A toy robot's right arm, ending in the fixed half of a claw; 40,000 a year. Datum: shoulder axis, arm hanging; distances outward are from the robot's middle plane.

The shoulder's face is at 55.5. From it a spigot of 37.6 mm diameter runs out to 66, with a sprung nose at its rear that reaches 19.6 mm from the axis and is about 2 mm wide. Beyond it stands a split peg, 11 mm, whose two barbs reach 6.65 mm from the axis, catch at 80.15 and end at 84.2.

The moving jaw is the front half of a ring of 43.5 mm outside and 22 inside, centred 66.5 below the axis. It pivots on a 4 mm pin 37 below and 11 behind the axis. Its two lugs are 20.4 apart, centred at 71.4 outward, each with a 0.35 mm ridge across the pivot. With the jaw shut, both ridges rise 26.6° toward the front.

The arm must hold any pose with 50 g in the claw, the jaw must hold where it is put, and the arm must stay on at 70 N.

At the claw's edge, 88 mm out, 50 g asks for 0.05 × 9.81 × 0.088 = 0.043 N m. Friction in plastic would fade, so the arm is held by clicks.

- **Barrel:** 42 mm outside, with 60 flutes inside for the sprung nose, one every 6°. They are 0.7 mm deep with 45° flanks. The lands run on the spigot with 0.2 mm play and take the tilt of a pull.
- **Eye:** an 11.3 mm hole with a lead-in snaps over the peg. Each barb overlaps it by 1.0 mm. Beyond it the hole widens to 14 mm, so the barbs spring out.
- **Wrist:** a 9 mm tube bored 4.2 for the pin. Sixteen grooves in each end catch the jaw's ridges every 22.5°.

It is one PP moulding, open toward the body, with a wall of about 1.5 mm. That needs no seam or screws, and the mould draws along the shoulder axis. One rib is too thick: the barrel's wall runs on through the upper arm to its outer face and will leave a sink mark there. With a plain inside beyond 66.5 it grows from 2.5 to 2.9 mm, so inside the upper arm the flutes run on to 78.8 outward. That thins the rib's root to about 2.2 mm on average and makes the mark shallower, though not gone. Elsewhere the flutes end at 66.5, or they would cut away the barrel's end wall and the sides of the block beyond it.

The part in build123d (millimetres):

```python
"""Right arm, hanging: from the shoulder axis, x runs to the robot's rear and y up; z runs along that axis from the robot's middle plane.

It is built as a left arm, outward along +z, and mirrored at the end to lie along -z.
"""

import functools
import math
from build123d import *

WALL = 1.5  # of all shells
DRAFT, RIB_DRAFT = 1, 0.55
SLOPE = math.tan(math.radians(DRAFT))
GAP = 0.3  # between mouldings that move on each other
GRIP = 3
SHOULDER_X = 55.5
PEG_D = 11
PEG_PLAY = 0.15
BARB_X = 80
SPIGOT_R = 18.8
CLICKS, CLICK_H, CLICK_FLAT, BARREL_PLAY = 60, 0.7, 0.3, 0.2  # flutes in the barrel
ARM_X0, ARM_X1 = 62.5, 80.3
FLARE_X, FLARE_R = 57, 28  # the open flank widens toward the barrel
BARREL_X0, BARREL_X1, BARREL_D = SHOULDER_X + GAP, 68, 42
BLOCK_X1, BLOCK = 82.5, [(-15, 18.5, 7), (-14, -18, 7), (17, -13.5, 7), (13.5, 17, 7)]
RING_D, RING_X1, PEG_HOLE_D = 19, 84.5, 14
PIVOT, PIVOT_D, PIVOT_W = (11, -37), 9, 20.4
CLAW, CLAW_D, CLAW_BORE, CLAW_TIP = (0, -66.5), 43.5, 22, 224  # the tips meet at this angle about the claw's centre
FOREARM = [(-5, -10, 0), (2, -25, 20), (7.7, -32.5, 6), (8.5, -45.5, 10), (4.3, -59, 0), (13, -63, 0), (17.5, -54, 0), (23.5, -33, 20), (22, -14, 25), (12, 0, 0)]
CUFFS, CUFF_W, CUFF_PROUD, CUFF_LEAN = [(22.5, -36.3), (20.4, -43.8)], 5.5, 0.8, 15  # each rib's end at the back of the wrist
LUG_ROOT = (3.5, -52)
RIVET_D = 4
RIVET_PLAY = 0.2
JAW_CLICKS, JAW_CLICK_H = 16, 0.35  # grooves in both ends of the wrist's tube, for a ridge under each lug


def outline(corners, inset=0):
    """A closed wire through corners (u, v, radius), drawn in by inset all round."""
    points = [Vector(*c[:2]) for c in corners]
    hand = math.copysign(1, sum(a.cross(b).Z for a, b in zip(points, points[1:] + points[:1])))
    bends = []
    for before, at, after, corner in zip(points[-1:] + points, points, points[1:] + points[:1], corners):
        into, out = (at - before).normalized(), (after - at).normalized()
        turn = math.atan2(into.cross(out).Z, into.dot(out))
        at += Vector(0, 0, hand).cross(into + out).normalized() * (inset / math.cos(turn / 2))
        radius = max(corner[2] - inset * math.copysign(1, turn * hand), 0.3) if corner[2] else 0
        leg = radius * abs(math.tan(turn / 2))
        bends.append((at - into * leg, at + (out - into).normalized() * radius * (1 / math.cos(turn / 2) - 1), at + out * leg))
    edges = []
    for bend, following, corner in zip(bends, bends[1:] + bends[:1], corners):
        if corner[2]:
            edges.append(Edge.make_three_point_arc(*bend))
        edges.append(Edge.make_line(bend[2], following[0]))
    return Wire(edges)


def level(axis, at):
    """The sketch plane square to an axis: (y, z) on x, (x, z) on y, (x, y) on z."""
    return {"x": Plane.YZ.offset(at), "y": Plane.XZ.offset(-at), "z": Plane.XY.offset(at)}[axis]


def drafted(corners, axis, start, end, inset=0, draft=DRAFT):
    """An outline drawn along an axis from start, where it has its size, to end, where the draft has made it smaller."""
    narrowing = abs(end - start) * math.tan(math.radians(draft))
    return Solid.make_loft([level(axis, start) * outline(corners, inset), level(axis, end) * outline(corners, inset + narrowing)], ruled=True)


def turned(corners, axis="z", at=(0, 0, 0), inset=0):
    """A profile of (radius, station, corner radius), turned about an axis through at."""
    profile = Face(Plane.XZ * outline([(*c, 0)[:3] for c in corners], inset))
    place = {"x": Rot(0, 90, 0) * Rot(0, 0, 37), "y": Rot(-90, 0, 0) * Rot(0, 0, 37), "z": Rot(0, 0, 37)}[axis]
    return Pos(*at) * place * Solid.revolve(profile, 360, Axis.Z)


def rod(d, axis, start, end, at=(0, 0, 0), draft=0):
    """A round bar from start, where it has the diameter d, to end."""
    return turned([(0, start), (d / 2, start), (d / 2 - abs(end - start) * math.tan(math.radians(draft)), end), (0, end)], axis, at)


def frame(u0, u1, v0, v1, radius=0):
    return [(u0, v0, radius), (u1, v0, radius), (u1, v1, radius), (u0, v1, radius)]


def on_claw(radius, angle):
    return CLAW[0] + radius * math.cos(math.radians(angle)), CLAW[1] + radius * math.sin(math.radians(angle))


def arm_slab(inset, start, end):
    """Upper arm, forearm and the fixed half of the claw, drawn in by inset, between two levels."""
    opening = [(*CLAW, 0), (*on_claw(50, 48), 0), (*on_claw(50, 135), 0), (*on_claw(50, CLAW_TIP), 0)]
    with BuildPart() as slab:
        add(rod(CLAW_D - 2 * inset, "z", start, end, (*CLAW, 0), DRAFT))
        add(drafted(opening, "z", start - 1, end + 1, SLOPE - inset, -DRAFT), mode=Mode.SUBTRACT)
        add(drafted(FOREARM, "z", start, end, inset))
        add(rod(CLAW_BORE + 2 * (inset - SLOPE), "z", start - 1, end + 1, (*CLAW, 0), -DRAFT), mode=Mode.SUBTRACT)
    return slab.part


def arm_skin():
    with BuildPart() as skin:
        add(arm_slab(0, ARM_X0, ARM_X1))
        fillet(skin.edges().group_by(Axis.Z)[-1], 1.6)
        for y, z in CUFFS:
            with BuildPart(mode=Mode.PRIVATE) as cuff:
                add(drafted(frame(-12, CUFF_PROUD, -CUFF_W / 2, CUFF_W / 2, 2), "z", ARM_X0 + 0.3, ARM_X1 + CUFF_PROUD))
                fillet(cuff.edges().group_by(Axis.Z)[-1], 1.4)
            add(Pos(y, z) * Rot(0, 0, -CUFF_LEAN) * cuff.part)
        r = BARREL_D / 2
        add(drafted(FOREARM, "z", ARM_X0, FLARE_X) & turned([(0, FLARE_X), (r + 0.5, FLARE_X), (FLARE_R, ARM_X0), (0, ARM_X0)]))
        add(turned([(0, BARREL_X0), (r - 0.1, BARREL_X0, 0.6), (r, ARM_X0), (r - 0.4, BARREL_X1, 1.5), (0, BARREL_X1)]))
        with BuildPart(mode=Mode.PRIVATE) as block:
            add(drafted(BLOCK, "z", BARREL_X1 - 3, BLOCK_X1, 0, 3))
            fillet(block.edges().group_by(Axis.Z)[-1], 2.5)
        add(block.part)
        add(turned([(0, BLOCK_X1 - 1), (RING_D / 2 + 0.4, BLOCK_X1 - 1), (RING_D / 2, RING_X1, 1.2), (0, RING_X1)]))
        add(rod(PIVOT_D, "z", ARM_X - PIVOT_W / 2, ARM_X + PIVOT_W / 2, (*PIVOT, 0), 0.5))
    return skin.part


def flutes():
    """The inside of an arm's barrel: grooves with flanks of 45 degrees between flat lands."""
    land = SPIGOT_R + BARREL_PLAY
    groove = [(land, -CLICK_H - CLICK_FLAT / 2), (land + CLICK_H, -CLICK_FLAT / 2), (land + CLICK_H, CLICK_FLAT / 2), (land, CLICK_H + CLICK_FLAT / 2)]
    return [polar(r, 360 * k / CLICKS + math.degrees(aside / r)) for k in range(CLICKS) for r, aside in groove]


@functools.cache
def make_left_arm():
    """Open toward the body: a fluted barrel that turns on the shoulder's spigot, an eye for the peg's barbs, and a tube for the jaw's rivet."""
    ceiling, r, wall = ARM_X1 - WALL, BARREL_D / 2 - WALL, WALL - (ARM_X0 - BARREL_X0) * SLOPE
    eye, eye_x = PEG_D / 2 + PEG_PLAY, BARB_X - 3.5
    with BuildPart(mode=Mode.PRIVATE) as room:
        add(arm_slab(wall, BARREL_X0, ceiling))
        add([Pos(y, z) * Rot(0, 0, -CUFF_LEAN) * drafted(frame(-11, CUFF_PROUD, -CUFF_W / 2, CUFF_W / 2, 2), "z", BARREL_X0, ceiling + CUFF_PROUD, wall) for y, z in CUFFS])
        taper = 30 * SLOPE
        barrel_wall = turned([(r - 0.8, BARREL_X0), (r + WALL - 0.2, BARREL_X0), (r + WALL - 0.2 + taper, BARREL_X0 + 30), (r - 0.8 - taper, BARREL_X0 + 30)])
        barrel_wall -= drafted(flutes(), "z", BARREL_X0 - 1, ceiling + 1, 0.02, RIB_DRAFT)  # against sink, the flutes run on through the upper arm
        add(barrel_wall, mode=Mode.SUBTRACT)
        add(rod(PIVOT_D - 0.8, "z", 50, 90, (*PIVOT, 0), -RIB_DRAFT), mode=Mode.SUBTRACT)
        add(drafted(flutes(), "z", BARREL_X0 - 1, BARREL_X1 - WALL, draft=RIB_DRAFT))
        add(turned([(0, BARREL_X0 - 1), (r + 0.3, BARREL_X0 - 1), (r + 0.25, BARREL_X0 + 0.4), (r - 0.8, BARREL_X0 + 2.4), (0, BARREL_X0 + 2.4)]))
        add(drafted(BLOCK, "z", BARREL_X1 - 3, BLOCK_X1 - WALL, WALL + 0.4, 3))
        add(rod(PEG_HOLE_D + 2.4, "z", eye_x, BLOCK_X1, draft=-DRAFT), mode=Mode.SUBTRACT)
    with BuildPart() as arm:
        add(arm_skin())
        add(room.part, mode=Mode.SUBTRACT)
        add(turned([(0, eye_x - 1), (eye + 1.6, eye_x - 1), (eye, BARB_X - 1.5), (eye, BARB_X), (PEG_HOLE_D / 2, BARB_X), (PEG_HOLE_D / 2 + 0.1, RING_X1 + 1), (0, RING_X1 + 1)]), mode=Mode.SUBTRACT)
        r = (RIVET_D + RIVET_PLAY) / 2
        bore = [(0, LUG_Z), (r + 0.4, LUG_Z), (r + 0.1, LUG_Z - 0.6), (r, GRIP / 2)]
        add(turned([*bore, *((u, -v) for u, v in bore[::-1])], "z", (*PIVOT, ARM_X)), mode=Mode.SUBTRACT)
        for k in range(JAW_CLICKS // 2):
            groove = LUG_PLANE.location * Rot(0, 0, 360 * k / JAW_CLICKS) * jaw_ridge(0.03, PIVOT_D / 2 + 0.1)
            add([Pos(0, 0, ARM_X) * groove, Pos(0, 0, ARM_X) * groove.mirror(Plane.XY)], mode=Mode.SUBTRACT)
    return arm.part


ARM_X = (ARM_X0 + ARM_X1) / 2
LUG_Z = PIVOT_W / 2
LUG_PLANE = Plane((*PIVOT, 0), x_dir=(PIVOT[0] - LUG_ROOT[0], PIVOT[1] - LUG_ROOT[1], 0), z_dir=(0, 0, 1))  # the jaw's own frame: x along the lugs, y along the mould's pull


def jaw_ridge(wider, reach):
    """Across the pivot, along the pull of the jaw's mould, with flanks of 45 degrees."""
    crest, half = LUG_Z - JAW_CLICK_H - wider, JAW_CLICK_H + wider + 0.15
    return drafted([(0, crest, 0), (half, crest + half, 0), (-half, crest + half, 0)], "y", -reach, reach, draft=0)


def polar(radius, angle, corner=0):
    return radius * math.cos(math.radians(angle)), radius * math.sin(math.radians(angle)), corner


part = make_left_arm()
plane = Plane.XY

with BuildPart() as twin:
    add(mirror(part, about=plane, mode=Mode.PRIVATE))

result = twin.part
```
